In a cleanroom air shower the blower draws 0.318 m³/s out of the cabin through the lowest panel of the left wall, which also carries the coarse filter and comes off monthly without tools; 250 a year. The panel fills the space between door frames 1,360 mm apart, from the floor to the next panel's edge 590.5 mm above it, and seats on rails 12 mm behind the wall's face, with a hollow rubber gasket that should be squeezed to 11 mm; two separate hooks on its back catch a sill 28 mm above the floor, and the upper rail has M4 nuts 573.5 mm up, at ±200 and ±600 mm from the middle. The filter, 738 × 420 × 15 mm with 708 × 390 mm clear, sits centrally on the back under six turn clips that pivot 8 mm outside its frame, two on each long side at ±200 mm and one at each end, and the front is wiped daily with 70% isopropanol.

Daily isopropanol decides the material: bare 304 has no coating to wear off. The panel is laser cut from 1 mm sheet through its protective film, folded and passivated.

It is a tray of 1,356 × 583.5 mm with edges folded back 12 mm. They stop on the rails, stiffen the thin sheet, and leave the gasket 12 - 1 = 11 mm.

There are 136 slots of 70 × 8 mm, in 17 rows of eight. Together they open 0.074 m², so the air passes at 0.318 / 0.074 = 4.3 m/s. Their field of 672 × 360 mm lies inside the filter's clear opening, so no slot is blocked by its frame.

Four 7.1 mm holes along the top take spacers for thumb screws. The lower edge hangs on hooks and needs none. Six more holes of that size take the standoffs of the turn clips.

CAD program (CadQuery, mm):

```python
"""Return grille, about the middle of its front: x along the wall, y up, z into the wall.
The heights in LOWER_PANEL and LOW_SCREWS are above the ground, which lies 52 below the cabin's floor."""

import cadquery as cq

DEPTH = 1500
HALF = DEPTH / 2
PLINTH = 50
T = 1.0
PLAY = 0.2  # between sheet edges that meet; sealed with silicone
FLOOR_T = 2
FLOOR = PLINTH + FLOOR_T
FRAME_D = 70
REBATE = 12
WALL_V = HALF - FRAME_D
JOINT = 5
LOW_JOINT = 640
PANEL_V, EDGE = WALL_V - 2, 12
LOWER_PANEL = (-PANEL_V, PANEL_V, FLOOR + 2, LOW_JOINT - JOINT / 2)
SCREW_V = (-600, -200, 200, 600)
LOW_SCREWS = [(v, LOWER_PANEL[3] - EDGE) for v in SCREW_V]
PRE_L = 738
PRE_H = 420
SLOT, SLOT_PITCH, SLOT_COUNT = (70, 8), (86, 22), (8, 17)
CLIP_X = (-200, 200)
CLIP_OUT = 8
CLIPS = [(x, s * (PRE_H / 2 + CLIP_OUT)) for x in CLIP_X for s in (-1, 1)] + [(s * (PRE_L / 2 + CLIP_OUT), 0) for s in (-1, 1)]
STANDOFF_HOLE = {3: 4.2, 4: 7.1}
ON = (True, True, False)


def middle(panel):
    return (panel[0] + panel[1]) / 2, (panel[2] + panel[3]) / 2


def from_middle(panel, points):
    return [(v - middle(panel)[0], z - middle(panel)[1]) for v, z in points]


def channel(length, width, height, t=T, ears=0):
    """A plate on z = 0 with a flange folded up along each side in y; ears close the corners."""
    outer = cq.Workplane("XY").box(length, width, height, centered=ON).edges("|X and <Z").fillet(2 * t)
    inner = (
        cq.Workplane("XY", origin=(0, 0, t))
        .box(length, width - 2 * t, height, centered=ON)
        .edges("|X and <Z")
        .fillet(t)
    )
    sides = (
        cq.Workplane("XY", origin=(0, 0, 2 * t))
        .rarray(1, width - t, 1, 2)
        .rect(length + 2 * ears, t)
        .extrude(height - 2 * t)
    )
    return outer.cut(inner).union(sides)


def tray(length, width, height, t=T):
    """A plate about the origin with four flanges folded up."""
    bend = 2 * t
    along = channel(length - 2 * bend, width, height, t, t - PLAY)
    across = channel(width - 2 * bend, length, height, t, t - PLAY).rotate((0, 0, 0), (0, 0, 1), 90)
    return along.union(across)


slots = cq.Workplane("XY").rarray(*SLOT_PITCH, *SLOT_COUNT).slot2D(*SLOT).extrude(T)
holes = (
    cq.Workplane("XY")
    .pushPoints(from_middle(LOWER_PANEL, LOW_SCREWS) + CLIPS)
    .circle(STANDOFF_HOLE[4] / 2)
    .extrude(T)
)

# A stainless tray, face down.
result = (
    tray(LOWER_PANEL[1] - LOWER_PANEL[0], LOWER_PANEL[3] - LOWER_PANEL[2], REBATE)
    .cut(slots)
    .cut(holes)
)
```
